A 14 mm wide video camera tilts by hand in the nose of a small quadcopter. Design what carries it. Datum: centre of the tilt axis, x sideways, y rearward, z up.

- The camera has an M2 thread in each side on the axis. Its body reaches 4.3 mm behind the axis and 7 mm above and below.
- It must stop at level and at 30 degrees up.
- Outside each side sit a 4.5 mm wave washer and a screw head, pressing inward with 16 N.
- Two M2 screws from below at (±11.6, 16) clamp the part between faces at z -5.6 and -3.0.
- Duct walls leave 29.6 mm of width at y 10.5.
- Below the camera, close the opening between the chin bar (y -3.6) and the belly cover (y 11.4).
- Dry use, 0 to 40 °C, frequent knocks. 10,000 a year.

Two cheeks 1.3 mm thick stand 14 mm apart at the axis, joined by a floor. When the camera tilts 30 degrees, its lower rear corner swings to 7 cos 30 + 4.3 sin 30 = 8.2 mm below the axis. The floor's top is at 8.4 mm, so it clears by 0.2 mm. Between the cheeks the floor fills the opening below, with 0.2 mm of play at each end. Beside them the wings cover it, but do not close it: about 2 mm stays open along the ducts towards the front, and ahead of each wing, beside the cheek, a three-cornered hole 3.5 mm long and 3.2 mm wide. To close these, the wings must widen forward to 0.5 mm from the ducts, and run on beside the cheeks to 0.5 mm from the nose's wall.

Behind the camera a small post on each cheek gives both stops: its foot meets the camera's back when level, and its sloping face meets it at 30 degrees.

Wings reach out to the two clamp screws. They are 2.6 mm thick there, which fills the gap between the clamping faces, and 1.3 mm further forward. Over the wings the part is 29 mm wide and passes the ducts.

Polycarbonate suits the knocks, and one moulding gives cheeks, floor, wings and stops. Slides form the 2.2 mm pivot holes. The cheeks lean slightly for release.

The part in OpenSCAD (millimetres):

```openscad
// Camera bracket, drawn in the aircraft's coordinates: the centre of the tilt axis is at (0, -43, 28.7).

$fn = 96;
eps = 0.01;

CHIN_BACK = -46.6;
M2_CLEAR = 2.2;
M2_FREE = 2.4;
FRONT_POST = [11.6, -27];
FRONT_POST_Z = 25.7;
CAMERA_AT = [0, -43, 28.7];
CAMERA_W = 14;
CAMERA_BACK = 4.3;
TILT = 30;
CHEEK_T = 1.3;
BRACKET_Z = 19;
BRACKET_BACK = -31.8;
WING_X = 14.5;
WING_Z = 23.1;
WING_FRONT = -42.4;
WING_ROOT = -37;
STOP_SIZE = [1.8, 3.8];
STOP_TOP = 32;
BRACKET_FRONT = CHIN_BACK + 0.2;

pivot_y = CAMERA_AT[1];
pivot_z = CAMERA_AT[2];
inner = CAMERA_W / 2;
outer = CAMERA_W / 2 + CHEEK_T;
floor_z = BRACKET_Z + CHEEK_T;
lean = 0.01;  // radians

// A rectangle with round corners, from one corner to the opposite one.
module rounded(from, to, radius) {
    translate(from + [radius, radius])
        offset(r = radius)
            square(to - from - 2 * [radius, radius]);
}

// The camera's board meets its foot when level, and its slope at full tilt.
module stop() {
    stop_y = pivot_y + CAMERA_BACK + STOP_SIZE[1] / 2 - lean * (pivot_z - CAMERA_W / 2 - BRACKET_Z);
    height = STOP_TOP - BRACKET_Z;
    narrowing = 2 * height * tan(lean * 180 / PI);
    intersection() {
        translate([inner - 0.4, stop_y, BRACKET_Z])
            linear_extrude(height, scale = [1 - narrowing / STOP_SIZE[0], 1 - narrowing / STOP_SIZE[1]])
                square(STOP_SIZE, center = true);
        translate(CAMERA_AT)
            rotate([-TILT, 0, 0])
                translate([-10, CAMERA_BACK, -25])
                    cube([20, 20, 50]);
    }
}

module cheek_plate() {
    low = lean * (pivot_z - BRACKET_Z);
    high = lean * (35 - pivot_z);
    wing = lean * (pivot_z - WING_Z);
    intersection() {
        translate([inner - 1, 0, 0])
            rotate([90, 0, 90])
                linear_extrude(CHEEK_T + 2)
                    polygon([
                        [-45.7, BRACKET_Z], [BRACKET_BACK, BRACKET_Z],
                        [BRACKET_BACK - 0.1, FRONT_POST_Z], [-36.5, 27.5],
                        [-39.4, 34.2], [-40.6, 34.2], [-43.4, 32.5], [-45.5, 30.4]
                    ]);
        rotate([90, 0, 0])
            linear_extrude(50)
                polygon([
                    [inner - low, BRACKET_Z], [outer, BRACKET_Z],
                    [outer + wing, WING_Z], [outer - high, 35], [inner + high, 35]
                ]);
    }
}

module cheek() {
    difference() {
        union() {
            cheek_plate();
            stop();
            // the wing is twice as thick at its root, round the clamp screw
            for (step = [[WING_FRONT, WING_Z + CHEEK_T], [WING_ROOT, FRONT_POST_Z]])
                translate([0, 0, WING_Z])
                    linear_extrude(step[1] - WING_Z)
                        rounded([inner + 0.4, step[0]], [WING_X, FRONT_POST[1] + 3], 0.6);
        }
        translate([FRONT_POST[0], FRONT_POST[1], WING_Z - eps])
            cylinder(d = M2_FREE, h = FRONT_POST_Z - WING_Z + 2 * eps);
        translate([inner, pivot_y, pivot_z])
            rotate([0, 90, 0])
                cylinder(d = M2_CLEAR, h = 4, center = true);
    }
}

module camera_bracket() {
    cheek();
    mirror([1, 0, 0]) cheek();
    translate([-inner, BRACKET_FRONT, BRACKET_Z])
        cube([2 * inner, BRACKET_BACK - BRACKET_FRONT, floor_z - BRACKET_Z]);
    translate([-inner, BRACKET_BACK - CHEEK_T, BRACKET_Z])
        cube([2 * inner, CHEEK_T, 2.6]);
}

camera_bracket();
```
